This part joins the upper body of a ride-on play excavator to its slewing turntable, and carries everything above, rider included.

Heights are from the turntable's underside. The turntable is 12 mm thick; the upper body's flange lies from 178 to 190. Both have a 100.3 mm hole on the slew axis, and their outer faces must stay clear of weld. The base's deck closes over the turntable at 165. A rubber seal on it, from 168 to 173, surrounds the tube with a gap of 0.3 mm.

Down the middle pass a 10 mm mains lead, a 4 mm earth lead and two 10 mm hoses. The hoses leave to front and rear, between turntable and deck.

Bending in the arm's plane runs from -400 to +440 Nm in each digging cycle, 700,000 times, and reaches 920 Nm when the bucket catches. Slewing adds 270 Nm of twist. 40 a year.

A round tube suits bending, twist and a bundle of hoses at once. It is sawn from 100 x 8 mm precision tube in E235, which welds well, and its 84 mm bore leaves room round the leads. Such tube may be 0.45 mm over size: an end that measures more than 100.2 mm is skimmed to 100 over its last 8 mm, to enter its plate.

It is 182 mm long, from 4 to 186, so each end stops 4 mm inside the plate's outer face. The inner weld lies in that recess, and each plate is welded from both sides. The weld under the flange is kept to a 4 mm leg, as the seal begins 5 mm below the flange.

A 25 mm hole goes through both walls at 88, midway between turntable and deck, for the hoses. It cuts the most stressed fibres: the section modulus falls from 49,300 to about 32,400 mm³, and 920 Nm gives 28 MPa, or some 85 at the hole's edge.

The lower weld's toe is the place to watch. The turntable flexes under it and bends the tube's wall, which is why the wall is 8 mm. Strain gauges should confirm its life.

CAD program (build123d, mm):

```python
"""Neck. It stands on z = 0, which is 4 above the turntable's underside; x runs fore and aft.

Names that end in _Z are heights from the ground, where the turntable's underside is at 62.
"""

from build123d import *

DECK_T = 8
HEAVY = 12
RING_SEAT_Z = 20
PILOT_H = 2
SEAT_TOP = RING_SEAT_Z + HEAVY
RING_Z = SEAT_TOP - PILOT_H
RING_H = 30
RING_STEP = 4
TABLE_Z = RING_Z + RING_STEP + RING_H - PILOT_H
NECK_D, NECK_WALL, NECK_PORT, NECK_PORT_Z = 100, 8, 25, 150
FLOOR_Z = 260  # top of the upper deck
DECK_Z = FLOOR_Z - DECK_T
NECK_Z = TABLE_Z + 4
NECK_L = DECK_Z - 4 - NECK_Z
LOW = (Align.CENTER, Align.CENTER, Align.MIN)

with BuildPart() as neck:
    Cylinder(NECK_D / 2, NECK_L, align=LOW)
    Hole(NECK_D / 2 - NECK_WALL)
    with Locations((0, 0, NECK_PORT_Z - NECK_Z)):
        Cylinder(NECK_PORT / 2, 2 * NECK_D, rotation=(0, 90, 0), mode=Mode.SUBTRACT)  # for the slew hoses

result = neck.part
```
